Each of the two pistons in our chromatography pump works in a head that must hold 100 bar of salt buffer.

Datum: the joint face and the piston's axis.

- A plastic ring 34 mm in diameter lies against the face and centres the head with a spigot 11.94 mm in diameter and 3 mm long, which carries an O-ring.
- The piston is 3.175 mm in diameter. Its tip moves between 12 and 16 mm inside the face.
- A spring-energised seal, 6.35 mm outside and 3.2 mm long, sits right behind the spigot.
- Two M4 × 40 cap screws, at 9 mm right and 9 mm down and the opposite corner, pass through the head and the 10 mm ring into the housing.
- Liquid enters from below and leaves above, through 1/4-28 fittings: 7 mm of thread, sealing flat at 9 mm.
- The next head's axis is 35 mm away.

Air bubbles must get out. 2,000 a year.

Salt under pressure calls for 316 stainless, passivated. Chamber, seal seat and spigot recess are turned in one set-up, so the piston runs true in its seal. Flats, ports and screw holes follow on the mill.

The body is 34 mm in diameter, to match the ring, and 24 mm long. The M4 × 40 screws therefore reach 6 mm into the housing. Pressure on the seal's area pushes with 10 × 31.7 = 317 N, shared by two screws.

The chamber is 3.5 mm wide and ends at 17.5 mm, only 1.5 mm past the piston's furthest point, so little liquid is left to compress. The inlet enters at 11 mm from below. The outlet leaves at 16 mm from above, near the closed end, so bubbles rise into it. Buffer passes the piston through the 0.16 mm gap round it.

The ports enter through two flats 30 mm apart. The seal's seat has a 20° lead-in for its lip.

The part in FreeCAD (millimetres):

```python
"""Pump head."""

import FreeCAD as App
import Part
from FreeCAD import Vector

Y = Vector(0, 1, 0)
Z = Vector(0, 0, 1)
LOW_PORT = (6.35, 0.907)  # 1/4-28 UNF, flat-bottomed: diameter, pitch
PORT_DEEP, PORT_FLOOR = 7, 9  # the thread, and the flat floor on which a flangeless ferrule seals
SPIGOT_D = 12
SPIGOT_L = 3
PUMP_HEAD_D, PUMP_HEAD_L, PUMP_HEAD_FLAT, PUMP_HEAD_HOLE, INLET_AT, OUTLET_AT = 34, 24, 15, 9, 11, 16


def block(x0, x1, y0, y1, z0, z1):
    corner = Vector(min(x0, x1), min(y0, y1), min(z0, z1))
    return Part.makeBox(abs(x1 - x0), abs(y1 - y0), abs(z1 - z0), corner)


def bore(shape, starts, way, d, depth, lead=0):
    """Holes, with a lead-in chamfer at the mouth."""
    for start in starts:
        shape = shape.cut(Part.makeCylinder(d / 2, depth, Vector(*start), way))
        if lead:
            shape = shape.cut(Part.makeCone(d / 2 + lead, d / 2, lead, Vector(*start), way))
    return shape


def port(shape, starts, way, thread, passage, reach):
    """A tube port: the thread, the ferrule's seat, and the passage beyond."""
    d, pitch = thread
    shape = bore(shape, starts, way, d, PORT_DEEP)
    shape = bore(shape, starts, way, round(d - pitch, 1), PORT_FLOOR)
    return bore(shape, starts, way, passage, reach)


SIDES = {"Left": -1, "Right": 1}
CLEARANCE = {2.5: 2.9, 3: 3.4, 3.5: 4, 4: 4.5}
SEAL_D = 6.35
SEAL_L = 3.2
SEAL_LEAD = (SEAL_D / 2 + 0.33, 0.9)  # radius and length of a 20 degree entry, wider than the seal's lip


def seal_seat(shape, mouth):
    """Cuts a seal's seat, with its tapered entry."""
    shape = bore(shape, [(0, 0, mouth)], Z, SEAL_D, SEAL_L)
    return shape.cut(Part.makeCone(SEAL_LEAD[0], SEAL_D / 2, SEAL_LEAD[1], Vector(0, 0, mouth), Z))


def head_flats_and_holes(shape, z0, z1):
    for s in SIDES.values():
        shape = shape.cut(block(-PUMP_HEAD_D, PUMP_HEAD_D, s * PUMP_HEAD_FLAT, s * PUMP_HEAD_D, z0, z1))
    starts = [(s * PUMP_HEAD_HOLE, -s * PUMP_HEAD_HOLE, z0) for s in SIDES.values()]
    return bore(shape, starts, Z, CLEARANCE[4], z1 - z0)


PUMP_HEAD_CHAMFER = 0.8
CHAMBER = (3.5, OUTLET_AT + 1.5)

radius, shoulder = PUMP_HEAD_D / 2, PUMP_HEAD_L - PUMP_HEAD_CHAMFER
head = Part.makeCylinder(radius, shoulder).fuse(
    Part.makeCone(radius, radius - PUMP_HEAD_CHAMFER, PUMP_HEAD_CHAMFER, Vector(0, 0, shoulder), Z)
)
head.rotate(Vector(0, 0, 0), Z, 90)  # the seam goes where a flat removes it
head = head_flats_and_holes(head, 0, PUMP_HEAD_L)
head = bore(head, [(0, 0, 0)], Z, SPIGOT_D, SPIGOT_L, 0.4)
head = seal_seat(head, SPIGOT_L)
head = bore(head, [(0, 0, 0)], Z, *CHAMBER)
for s, at in ((-1, INLET_AT), (1, OUTLET_AT)):
    head = port(head, [(0, s * PUMP_HEAD_FLAT, at)], Y * -s, LOW_PORT, 1.5, PUMP_HEAD_FLAT - 0.5)

result = head.removeSplitter()
Part.show(result)
```
